One side's running gear rocks 7° each way on this pin. Distances run outward from the robot's mid-plane, along the pin's axis.

Two flanged PTFE bushes, bore 30 mm, lie at 20 to 36 and 78 to 94; their flanges, 42 mm across, face outward at both ends, and there the bores open with a radius of 4 mm. A 30 x 42 x 2.5 washer and a circlip for a 30 mm shaft keep the pin in at the inner end. The opposite pin comes just as near, so stop at least 5 mm short of the middle. Beyond a radius of 25 mm, chassis and screw heads reach out to 100.

The running gear offers a flat face at 110, with a 24 mm bore 4.5 deep and four M8 threads, 26 mm fore and aft and 17 up and down from the axis. A cable with a 12 mm plug must pass through the pin.

Worst case, a kerb drop: 8 kN upward at 309. Salt and water get in. 600 a year.

The drop decides this part. At the outer bush 8 kN acts on a lever of 223 mm, or 1,784 N·m. A 30 mm journal with a 16 mm bore has a section modulus of 2,420 mm³, so it sees 740 MPa. That calls for 42CrMo4, turned, then hardened and tempered to at least 900 MPa yield. The journal is ground to 29.94 mm for the bushes and nickel-plated against salt.

The 16 mm bore passes the plug. A 3 mm fillet joins the journal to a 42 mm collar, which bears on the outer bush's flange with 0.1 mm of play. The groove for the circlip, 28.6 mm, lies at the inner end, where bending is small.

The flange is 82 mm across and 8 thick, from 102 to 110, clear of the chassis screws. Its M8 screws are countersunk from the chassis side, so no head stands out. A 24 mm pilot centres it in the running gear.

The part in CadQuery (millimetres):

```python
"""Trunnion."""

import cadquery as cq

GEARCASE_X = 110
TRUNNION_D, TRUNNION_BORE, TRUNNION_SCREWS, TRUNNION_PILOT = 30, 16, (52, 34), 24
TRUNNION_END, TRUNNION_FLANGE, TRUNNION_PLAY, TRUNNION_FILLET = 11, (102, 82), 0.06, 3  # flange: inner face, diameter
SLEEVE_X = 22
PIVOT_BUSH_T = 2
THRUST_D = 42
THRUST_T = 2.5
PIVOT_GROOVE, END_PLAY = (28.6, 1.6), 0.1  # DIN 471 for a shaft of 30; play at each flange
DECK_T = 3
KEEL_X = 97
LEAD_IN = 0.5


def countersinks(part, plane, size, d, depth):
    """Clearance holes for ISO 10642 screws of size d."""
    return (
        part.copyWorkplane(cq.Workplane(plane))
        .rarray(*size, 2, 2)
        .cskHole(d + 0.5, 2 * 1.12 * d, 90, depth=depth)
    )


PIVOT_X = KEEL_X - DECK_T
JOURNAL_R, TRUNNION_SHOULDER = (TRUNNION_D - TRUNNION_PLAY) / 2, PIVOT_X + END_PLAY
THRUST_X = SLEEVE_X - PIVOT_BUSH_T - END_PLAY - THRUST_T  # where the thrust washer bears on its clip
BORE_R, FLANGE_R = TRUNNION_BORE / 2, TRUNNION_FLANGE[1] / 2
PILOT_R, PILOT_END = (TRUNNION_PILOT - TRUNNION_PLAY) / 2, GEARCASE_X + 4

trunnion = (
    cq.Workplane("XZ")
    .moveTo(BORE_R, TRUNNION_END + 1)
    .lineTo(BORE_R + 1, TRUNNION_END)
    .lineTo(JOURNAL_R - 1.2, TRUNNION_END)
    .lineTo(JOURNAL_R, TRUNNION_END + 1.2)
    .lineTo(JOURNAL_R, TRUNNION_SHOULDER - TRUNNION_FILLET)
    .tangentArcPoint((JOURNAL_R + TRUNNION_FILLET, TRUNNION_SHOULDER), relative=False)
    .lineTo(THRUST_D / 2, TRUNNION_SHOULDER)
    .lineTo(THRUST_D / 2, TRUNNION_FLANGE[0])
    .lineTo(FLANGE_R - LEAD_IN, TRUNNION_FLANGE[0])
    .lineTo(FLANGE_R, TRUNNION_FLANGE[0] + LEAD_IN)
    .lineTo(FLANGE_R, GEARCASE_X - 3)
    .lineTo(FLANGE_R - 3, GEARCASE_X)
    .lineTo(PILOT_R, GEARCASE_X)
    .lineTo(PILOT_R, PILOT_END - LEAD_IN)
    .lineTo(PILOT_R - LEAD_IN, PILOT_END)
    .lineTo(BORE_R + 1, PILOT_END)
    .lineTo(BORE_R, PILOT_END - 1)
    .close()
    .revolve(360, (0, 0, 0), (0, 1, 0))
)

groove = (
    cq.Workplane("XY", origin=(0, 0, THRUST_X - PIVOT_GROOVE[1]))
    .circle(THRUST_D / 2)
    .circle(PIVOT_GROOVE[0] / 2)
    .extrude(PIVOT_GROOVE[1])
)
trunnion = trunnion.cut(groove)

flange_face = cq.Plane(origin=(0, 0, TRUNNION_FLANGE[0]), xDir=(1, 0, 0), normal=(0, 0, -1))
trunnion = countersinks(trunnion, flange_face, TRUNNION_SCREWS, 8, GEARCASE_X - TRUNNION_FLANGE[0])

result = trunnion
```
